A rotating arm at the mouth of a fog cannon feeds two nozzles, whose jets spin it. Positions are from the shaft's axis.
- The hollow drive shaft ends in a 14 mm spigot, welded into the arm's middle from behind. All liquid enters there.
- Two nozzle seats with 13 mm spigots are welded in at 175 mm to either side. They point forward, leaning 35 degrees from the shaft's axis, both the same way round the circle.
- The arm's ends are closed by welded plugs that stand out 4 mm.
- The drum's bore is 425 mm here.
- 35 bar, 16 L/min to each nozzle, about 1,600 rpm. Each jet pushes back with 22 N.
- Spray chemicals inside and out.
- 200 a year.

A straight length of tube is both the pipe and the beam. 304 stainless stands the chemicals on both faces, where paint could protect only one.

I take 22 mm tube with a 2 mm wall. At 35 bar the wall sees 3.5 x 18 / (2 x 2) = 16 MPa, low enough to leave room for the holes. In the 18 mm bore 16 L/min runs at about 1 m/s, so hardly any pressure is lost before the nozzles. The jets bend the arm by 22 N x 0.175 m = 3.9 N m, which is little for this tube.

It is sawn to 400 mm. With its plugs on, about 8 mm stays free to the drum. The shaft's hole, 14.2 mm, goes through the rear wall only. The nozzle holes, 13.2 mm, are drilled at the 35 degree lean, so the seats find their angle from the hole.

The model, in FreeCAD:

```python
"""Spray arm."""

import FreeCAD as App
import Part
from FreeCAD import Vector
from math import cos, radians, sin

X = Vector(1, 0, 0)
SHAFT_SPIGOT = (14, 6)
SPRAY_L = 400
SPRAY_D = 22
SPRAY_WALL = 2
JET_R = 175
JET_LEAN = 35
JET_SPIGOT = (13, 5)


def rod(d, a, b):
    way = b - a
    return Part.makeCylinder(d / 2, way.Length, a, way)


def jet_way(s):
    return Vector(0, -cos(radians(JET_LEAN)), s * sin(radians(JET_LEAN)))


arm = rod(SPRAY_D, X * (-SPRAY_L / 2), X * (SPRAY_L / 2))
arm = arm.cut(rod(SPRAY_D - 2 * SPRAY_WALL, X * -SPRAY_L, X * SPRAY_L))
arm = arm.cut(rod(SHAFT_SPIGOT[0] + 0.2, Vector(0, 0, 0), Vector(0, SPRAY_D, 0)))
for s in (1, -1):
    jet = X * (s * JET_R)
    arm = arm.cut(rod(JET_SPIGOT[0] + 0.2, jet, jet + jet_way(s) * SPRAY_D))

result = arm
Part.show(result)
```
